A clamp screw turning directly on a screen's wooden or aluminium frame would chew into it. This loose foot sits between them and stands still while the screw turns.

- The screw ends in an 8 mm shoulder with a 5 mm spigot, 2.2 mm long. After fitting, the spigot's end is spread to a head 7.5 mm across and 1.2 mm high. That head must not touch the frame.
- Thrust: 900 N, straight down.
- Keep the pressure on the frame under 3 MPa.
- The clamp's back wall is 20 mm from the screw's axis.
- With the thickest frame in place, 4.5 mm of height is left for the foot.
- It gets ink and damp cloths.
- 16,000 are needed each year.

A disc of 25 mm spreads the load and stays clear of the back wall. The riveted head has to hide inside it, so the middle is pushed up into a crown 1.5 mm high and 10 mm across its top. The hollow beneath takes the 1.2 mm head: with the shoulder pressing on the crown, it stays 0.1 mm above the frame.

The hollow takes 13 mm out of the contact face and leaves 358 mm². 900 N then presses with 2.5 MPa.

The sheet is 2 mm thick, so the whole foot is 3.5 mm high, and the 2.2 mm spigot leaves it 0.2 mm loose. The 5.3 mm hole lets it turn.

DC01 is soft enough for the crown. The foot is crowned, pierced and then blanked, and zinc-plated.

The part in OpenSCAD (millimetres):

```openscad
// Pad.

$fn = 96;

PAD_D = 25;
PAD_T = 2;
PAD_CROWN_D = 10;
PAD_CROWN_H = 1.5;
PAD_HOLE = 5.3;

eps = 0.01;

// The cone of the crown, carried on below its base by ext at the same slope.
module crown(ext = 0) {
    translate([0, 0, -ext])
        cylinder(h = PAD_CROWN_H + ext,
                 r1 = PAD_CROWN_D / 2 + PAD_CROWN_H + ext,
                 r2 = PAD_CROWN_D / 2);
}

module pad() {
    difference() {
        union() {
            cylinder(h = PAD_T, d = PAD_D);
            translate([0, 0, PAD_T]) crown();
        }
        crown(eps);
        translate([0, 0, -eps])
            cylinder(h = PAD_T + PAD_CROWN_H + 2 * eps, d = PAD_HOLE);
    }
}

pad();
```
